This arm links the yaw and roll motors of a small camera gimbal on a drone. Take the yaw axis at the yaw motor's lower, turning face as datum; y aft, z up, mm.

Both motors are 22 across and 10 long, with three M2 threads on an 11 mm circle at each end and a 4 mm bore. The yaw motor stands above the datum, under a fixed plate at z 10, 1.9 thick. That plate has an arc slot at radius 12.1, 3.6 wide, reaching 110° to each side of the front; the arm must use it to stop at ±95°.

The roll axis runs fore and aft at z −38. The roll motor's turning face looks forward at y 22.5, and its fixed face is at y 32.5, with a plug socket 7 above the axis and one of its threads straight below. Four 1.1 mm leads come down the yaw bore; one plugs into the roll motor and three pass on through it. Beyond it hang 0.08 kg; motor torque peaks at 0.06 N m. Stay within 44 of the yaw axis. 200 a year.

Two motor seats at right angles and a lead path between them suit one printed piece. I use PA12 powder and print it on its side, so the layers run along the upright.

Round the yaw motor goes a drum, 25.5 mm outside and 22.8 mm inside. It stops 0.5 mm below the plate. At its front a lug, 30° wide, continues up into the arc slot: 110° less 15° gives the stop at 95°.

The upright is 12 mm wide and passes behind the axis down to the roll motor's cup. That cup has a 1.5 mm floor, to which the motor's fixed side is screwed, with a window over its socket. Behind the floor is room for screw heads and leads, closed by a glued lid.

A groove 3.2 mm wide down the back of the upright holds the four leads two by two. The cup's rear edge sweeps about 40 mm from the yaw axis.

The model, in build123d:

```python
"""Gimbal arm. The yaw drum, the upright and the cup of the roll motor.
In the drone's coordinates: the brief's datum lies at (0, -148, 100.5)."""

import math
from build123d import *

PLATE = 1.9
M2_FREE = 2.4
DRUM_EDGE = 0.4
YAW_Y, PITCH_Y, EYE_Z = -148, -155, 62.5
DRUM_D, DRUM_BORE, DRUM_FLOOR, DRUM_Z, DRUM_GAP = 25.5, 22.8, 1.5, 94, 0.5
CUP_BORE, LID_D, LID, BOND_GAP = 21, 23, 1, 0.4
YAW_LUG = 30
GIMBAL_MOTOR = 10
GIMBAL_CIRCLE = 11
GIMBAL_WAY, M2_SINK_D = 5, 4.3
MOTOR_SOCKET_AT = 7
SOCKET_WINDOW = (6, 4)
GIMBAL_PLATE_Z = 110.5
YOKE_BACK = 29.5
GROOVE = 3.2
ROLL_CUP = 15  # from the roll motor's turning face to the lid's outer face
ARM_HALF = 6
ARM_LINE = [(-141, 94), (-134, 91), (-125, 80.5), (-125, 70), (-115, 70), (-117, 79), (-123, 90), (-131, 98), (-141, 101)]
ARM_GROOVE = [(-149, 96), (-136, 95), (-128, 90), (-121, 79), (-114.5, 74), (-114.5, 68), (-108, 68), (-108, 100.5), (-149, 100.5)]
UP = (Align.CENTER, Align.CENTER, Align.MIN)


def polar(radius, angle):
    return radius * math.cos(math.radians(angle)), radius * math.sin(math.radians(angle))


def contour(corners, plane=Plane.XY):
    """A closed outline through corners (x, y) or (x, y, radius)."""
    with BuildSketch(plane) as sketch:
        Polygon(*[corner[:2] for corner in corners], align=None)
        for x, y, *radius in corners:
            if radius and radius[0]:
                fillet(sketch.vertices().sort_by_distance((x, y, 0))[0], radius[0])
    return sketch.sketch


def rounded(size, radius, place=Pos()):
    with BuildSketch(Plane(place)) as outline:
        RectangleRounded(size[0], size[1], radius)
    return outline.sketch


GIMBAL_HOLES = [polar(GIMBAL_CIRCLE / 2, angle) for angle in (30, 150, 270)]


def socket_window(place):
    """Over the socket in the back of a gimbal motor."""
    return rounded(SOCKET_WINDOW, 1, place * Pos(0, MOTOR_SOCKET_AT))


YAW_SEAT = GIMBAL_PLATE_Z - GIMBAL_MOTOR
ROLL_FRONT = PITCH_Y + YOKE_BACK
YAW_MOTOR = Pos(0, YAW_Y, YAW_SEAT)
ROLL_MOTOR = Pos(0, ROLL_FRONT, EYE_Z) * Rot(-90, 0, 180)


def motor_holes(place, low, high, diameter):
    """Three holes on the gimbal motors' circle, between two heights along the motor."""
    with BuildPart() as holes:
        with Locations(place), Locations(*[(x, y, low) for x, y in GIMBAL_HOLES]):
            Cylinder(diameter / 2, high - low, align=UP)
    return holes.part


def drum(place, diameter, low, high, edge=0):
    with BuildPart() as part:
        with Locations(place * Pos(0, 0, low)):
            Cylinder(diameter / 2, high - low, align=UP)
        if edge:
            chamfer(part.edges().filter_by(GeomType.CIRCLE), edge)
    return part.part


floor = GIMBAL_MOTOR + DRUM_FLOOR
with BuildPart() as arm:
    extrude(contour(ARM_LINE, Plane.YZ), ARM_HALF, both=True)
    fillet(arm.edges().filter_by(Axis.X, reverse=True), 1.5)
    add(drum(YAW_MOTOR, DRUM_D, DRUM_Z - YAW_SEAT, GIMBAL_MOTOR - DRUM_GAP, DRUM_EDGE))
    with BuildSketch(Plane((0, YAW_Y, YAW_SEAT))):  # the stop lug
        Circle(DRUM_D / 2)
        Polygon((0, 0), polar(DRUM_D, 270 - YAW_LUG / 2), polar(DRUM_D, 270 + YAW_LUG / 2), align=None, mode=Mode.INTERSECT)
        Circle(DRUM_BORE / 2, mode=Mode.SUBTRACT)
    extrude(amount=GIMBAL_MOTOR + PLATE)
    add(drum(ROLL_MOTOR, DRUM_D, DRUM_GAP, ROLL_CUP))
    for place in (YAW_MOTOR, ROLL_MOTOR):
        add(drum(place, DRUM_BORE, 0, GIMBAL_MOTOR), mode=Mode.SUBTRACT)
    add(drum(YAW_MOTOR, GIMBAL_WAY, -4.5, 0), mode=Mode.SUBTRACT)
    add(motor_holes(YAW_MOTOR, -DRUM_FLOOR, 0, M2_FREE), mode=Mode.SUBTRACT)
    add(motor_holes(YAW_MOTOR, -GIMBAL_MOTOR, -DRUM_FLOOR, M2_SINK_D), mode=Mode.SUBTRACT)
    add(drum(ROLL_MOTOR, CUP_BORE, floor, ROLL_CUP), mode=Mode.SUBTRACT)
    add(drum(ROLL_MOTOR, LID_D + BOND_GAP, ROLL_CUP - LID, ROLL_CUP), mode=Mode.SUBTRACT)
    add(drum(ROLL_MOTOR, GIMBAL_WAY, GIMBAL_MOTOR, floor), mode=Mode.SUBTRACT)
    add(motor_holes(ROLL_MOTOR, GIMBAL_MOTOR, floor, M2_FREE), mode=Mode.SUBTRACT)
    extrude(socket_window(ROLL_MOTOR * Pos(0, 0, GIMBAL_MOTOR)), DRUM_FLOOR, dir=(0, 1, 0), mode=Mode.SUBTRACT)
    extrude(contour(ARM_GROOVE, Plane.YZ), GROOVE / 2, both=True, mode=Mode.SUBTRACT)

result = arm.part
```
